This is the left foot of a switchgear frame, 580 wide and 740 deep, which is bolted to a cubicle's floor. Sizes run from the frame's outer left front corner, at the floor.

- Floor: six M10 bolts, 18 in from the side, at 30, 120 and 245 either side of mid-depth (370).
- Ends: meets a front and a rear post, angles 32 x 32 x 4, at depths 0 and 740.
- Corner gussets, 4 thick and flush with the side, butt on it at height 32, from 32 to 120 from each end.
- A middle upright and its gusset lie 4 inside the outer face and start 9 above the floor. Their 6.6 holes are 18 high, at depths 386 and 533.
- The cubicle fixes the width, so nothing may project sideways.
- Load: half of 210 kg, or 1030 N, downward, and one hand's 250 N along it.
- 500 a year, for dry indoor use.

Two jobs meet here: a flat foot for the given floor bolts, and an upright face for the posts, gussets and middle upright. A rolled S235 angle, 32 x 4, does both. At 500 a year it is sawn and drilled, without tooling.

The flat leg lies on the floor, which backs it over its whole length, so the weight hardly bends it. Its six 11 holes leave 32 − 18 − 5.5 = 8.5 of steel to the free edge. A 250 N push comes to only 42 N a bolt.

The upright leg is mitred at 45° at both ends, from 740 at the floor to 676 at its top edge. It therefore meets the posts' legs in one plane, and the corner gussets stay flush.

The two holes for the middle upright and its gusset are countersunk from outside. Hexagon heads there would make the frame wider than the cubicle allows. The stringer is zinc plated together with the welded side frame.

The model, in FreeCAD:

```python
"""Left bottom stringer.

The origin is on the outer bottom edge at mid-depth (370); X runs inward, Y up and Z to the front.
"""

import FreeCAD as App
import Part
from FreeCAD import Vector

SIDES = (-1, 1)
CLEAR = {3: 3.4, 4: 4.5, 5: 5.5, 6: 6.6, 8: 9, 10: 11, 12: 13.5}  # clearance holes
SUNK_M6 = 13.5  # countersink for ISO 10642
DEPTH = 740
LEG = 32
WALL = 4
FLOOR_HOLE_X, FLOOR_HOLES = 18, (30, 120, 245)
UPRIGHT_SCREWS, UPRIGHT_SCREW_Z = (386, 533), 18
X, Y, Z = Vector(1, 0, 0), Vector(0, 1, 0), Vector(0, 0, 1)


def outline(*corners):
    """A polygon."""
    points = [Vector(*corner) for corner in corners]
    return Part.Face(Part.makePolygon(points + points[:1]))


def sunk_holes(shape, *centres):
    """For countersunk screws M6, through a leg of an angle from its outside."""
    for y, z in centres:
        at = Vector(0, y, z)
        shape = shape.cut(Part.makeCylinder(CLEAR[6] / 2, WALL, at, X))
        shape = shape.cut(Part.makeCone(SUNK_M6 / 2, SUNK_M6 / 2 - WALL, WALL, at, X))
    return shape


def angle(leg, z):
    return outline((0, 0, z), (leg, 0, z), (leg, WALL, z), (WALL, WALL, z), (WALL, leg, z), (0, leg, z))


def mitred_angle(length):
    shape = angle(LEG, -length / 2).extrude(Z * length)
    for s in SIDES:
        corner = outline((0, 0, s * length / 2), (0, LEG, s * length / 2), (0, LEG, s * (length / 2 - LEG)))
        shape = shape.cut(corner.extrude(X * LEG))
    return shape


side = -1

stringer = mitred_angle(DEPTH)
for s in SIDES:
    for z in FLOOR_HOLES:  # to the cubicle's floor
        stringer = stringer.cut(Part.makeCylinder(CLEAR[10] / 2, WALL, Vector(FLOOR_HOLE_X, 0, s * z), Y))
stringer = sunk_holes(stringer, *[(UPRIGHT_SCREW_Z, side * (y - DEPTH / 2)) for y in UPRIGHT_SCREWS])

result = stringer.removeSplitter()
Part.show(result)
```
